Two corners of a wash chamber each need a vertical pipe that sprays the side of the part being washed and feeds the jets above it. We need 80 a year.

Heights are from the floor. The pipe joins two horizontal arms of 50 mm square tube: the lower one's top face is at 630, the upper one's underside at 1,834.5. Each has a 22 mm hole at the joint. Alkaline detergent comes from below at 3 bar and 60 °C.

The turning part stands on a floor at 820, is up to 800 high and reaches 600 from its axis. The pipe stands at least 1,115 from that axis. Walls and doorway leave 40 all round the pipe's centre.

Each upright has six jets of 7.5 L/min with 65° upright fans. They screw into weld sockets 20 across, seated 7 from the pipe's centre, with the nozzle tips 35 from it. Another 52.5 L/min goes on to the upper arm.

At its foot the upright carries 6 × 7.5 + 52.5 = 97.5 L/min. A 26.9 × 2 pipe has a bore of 22.9, so the water runs at 3.9 m/s. The pipe also stays well within the 40 mm round its centre. It is stainless 304 for the detergent, sawn to 1,204.5 so that its square ends meet the arms' flat faces. The bore just surrounds their 22 mm holes.

Six 20 mm holes take the sockets, through one wall only and all in line, so that every jet faces the part. They lie 220, 330, 460, 610, 780 and 970 from the foot, which is 850 to 1,600 above the floor and covers the part's height. From the nozzle tip to the part is at least 1,115 - 35 - 600 = 480 mm. There a 65° fan is 2 × 480 × tan 32.5° = 610 high, so neighbours overlap widely even at the largest spacing of 190.

The part in build123d (millimetres):

```python
"""Spray upright. Its foot is z = 0, which lies 630 above the floor; the jets face +x."""

from build123d import *

X, Y, Z = Vector(1, 0, 0), Vector(0, 1, 0), Vector(0, 0, 1)
CUT = Mode.SUBTRACT
LOW = (Align.CENTER, Align.CENTER, Align.MIN)
HEIGHT = 1915
WALL = 1.5
RIB = 25
ROOF_Z = HEIGHT - RIB
BEAM_Z = 580
SPRAY_TUBE = 50
CARRIAGE_CAP = 4
SPRAY_TOP = ROOF_Z - WALL - CARRIAGE_CAP
SPRAY_PIPE_D = 26.9
SPRAY_PIPE_Z = (BEAM_Z + SPRAY_TUBE, SPRAY_TOP - SPRAY_TUBE)
SIDE_JETS = (850, 960, 1090, 1240, 1410, 1600)
JET_SOCKET_D = 20
PIPE_T = 2


def place(at, z=Z, x=None):
    """The location at a point, with its z axis, and its x axis if given, along these ways."""
    return Plane(at, x_dir=x or (Y if abs(z.X) > 0.999 else None if z.X else X), z_dir=z).location


def boss(d, length, at=(0, 0, 0), way=Z, mode=Mode.ADD):
    with Locations(place(at, way)):
        Cylinder(d / 2, length, align=LOW, mode=mode)


def ring(d, bore, length):
    with BuildPart() as part:
        boss(d, length)
        boss(bore, length, mode=CUT)
    return part.part


low, high = SPRAY_PIPE_Z
with BuildPart() as pipe:
    add(ring(SPRAY_PIPE_D, SPRAY_PIPE_D - 2 * PIPE_T, high - low))
    for z in SIDE_JETS:
        boss(JET_SOCKET_D, SPRAY_PIPE_D, Z * (z - low), X, CUT)

result = pipe.part
```
